The upright shaft in a floor scrubber's steering column, between a universal joint and a chain sprocket. It turns 177° each way.

- Datum: the joint's centre; all distances run down from it.
- Joint yoke: 20 mm bore, open from 20 to 41 mm, with a 6 mm cross pin at 31 mm.
- Two bearing units of 20 mm bore, gripped by set screws: 87 to 118 mm, and 407 to 438 mm.
- A switching cam of 20.2 mm bore, held by a set screw just above the lower bearing.
- Sprocket: 20 mm bore with a 6 mm keyway, from 460.7 to 485.7 mm. Its chain runs at 463 mm, on a pitch radius of 22.9 mm. A set screw in its hub holds it along the shaft, and an end washer and M8 bolt keep it from dropping off.
- Worst load: a driver heaving against the lock stop, 30 N m.
- Damp air inside the column, and splashes at the sprocket. 500 a year.

Everything on this shaft has a bore of about 20 mm and must slide on, so the shaft is one plain diameter. Bright C45 bar, drawn to h9, needs no turning along its length. Only the ends are turned, with 1 mm chamfers, at 465 mm overall.

The chain overhangs the lower bearing. At 30 N m it pulls 30 / 0.0229 = 1,310 N, about 41 mm from the bearing's middle. That gives 54 N m and 68 MPa in bending, with 19 MPa in torsion, which C45 bears easily.

A key seat, 20 mm long and 3.5 mm deep, lies under the sprocket and ends before the bearing, so the most loaded section stays whole. The lower end is tapped M8, 22 mm deep. At the top, a 6 mm cross hole lies 10 mm from the end, where the yoke's pin passes.

The shaft is blackened. That leaves its size, so the bearings still slide on. It protects only lightly, so the splashed lower end is greased.

The model, in CadQuery:

```python
"""Lower shaft. z runs up from its lower end, which lies 486 mm below the joint's centre.

CROSS_Z (the joint's centre) and LOWER_SHAFT_Z (the shaft's lower end) are heights over the floor.
"""

import cadquery as cq

CROSS_Z = 685
SHAFT_D = 20
END_HOLE = 22
YOKE_PIN = 31
YOKE_PIN_D = 6
KEY_WIDE = 6
KEY_SEAT = 3.5
LOWER_SHAFT_Z = 199


def key_seat(z, long):
    """The seat for a key in a 20 mm shaft along z, on its +x side."""
    return (
        cq.Workplane("YZ", origin=(SHAFT_D / 2 - KEY_SEAT, 0, z))
        .slot2D(long, KEY_WIDE, 90)
        .extrude(KEY_WIDE)
    )


LOWER_SHAFT_LONG = CROSS_Z - 21 - LOWER_SHAFT_Z
SPROCKET_KEY = (13, 20)
LOWER_PIN = (
    cq.Workplane("YZ", origin=(0, 0, CROSS_Z - YOKE_PIN - LOWER_SHAFT_Z))
    .circle(YOKE_PIN_D / 2)
    .extrude(SHAFT_D, both=True)
)

shaft = (
    cq.Workplane("XY")
    .circle(SHAFT_D / 2)
    .extrude(LOWER_SHAFT_LONG)
    .edges("%CIRCLE")
    .chamfer(1)
    .faces("<Z")
    .workplane(origin=(0, 0, 0))
    .hole(8, END_HOLE)
    .cut(key_seat(*SPROCKET_KEY))
    .cut(LOWER_PIN)
)

result = shaft
```
